Both cable sockets on a servo motor need sealing against coolant splashes, and I'd like one part for the two places.

Work from the socket's centre. The socket's flange is 38.1 mm square, its body behind the flange is 28 mm in diameter, and four M3 screws sit on a 29.4 mm square. One socket stands on a pad with a 29 mm hole and rounded edges, whose flat top is at least 36 mm wide. The other closes an open box, 38.9 mm square outside at its top, whose walls leave an opening about 33 mm across with a solid boss under each screw. The screws alone set the squeeze; aim for a fifth. At two a motor that is 24,000 a year.

The open box is the harder seat: its side walls start about 16.6 mm from the centre. A square of 38.6 mm reaches 19.3 mm, so it covers 2.7 mm of wall there, stays inside the 38.9 mm box and shows 0.25 mm round the socket's flange. On the pad the same outline runs up to 1 mm over the rounded edges, well outside the seal round the hole.

It is 1 mm NBR sheet, cut on a steel-rule die, and is drawn down to about 0.8 mm. The 29 mm hole clears the socket's body by 0.5 mm all round.

The four 3.1 mm holes fit closely round the M3 screws, which keeps the gasket in place during assembly. Between each of them and the centre hole 4.7 mm of rubber remains. Corners have a 3 mm radius.

CAD program (CadQuery, mm):

```python
"""Socket gasket."""

import cadquery as cq

GASKET_T = 1
SOCKET_FLANGE = 38.1
SOCKET_HOLES = 29.4
SOCKET_HOLE_D = 29


def corners(x, y):
    return [(x, y), (-x, y), (-x, -y), (x, -y)]


SOCKET_SCREWS = corners(SOCKET_HOLES / 2, SOCKET_HOLES / 2)

gasket = (
    cq.Workplane("XY")
    .box(SOCKET_FLANGE + 0.5, SOCKET_FLANGE + 0.5, GASKET_T, centered=(True, True, False))
    .edges("|Z")
    .fillet(3)
    .faces(">Z")
    .workplane(origin=(0, 0, 0))
    .hole(SOCKET_HOLE_D)
    .faces(">Z")
    .workplane(origin=(0, 0, 0))
    .pushPoints(SOCKET_SCREWS)
    .hole(2 * 1.55)
)

result = gasket
```
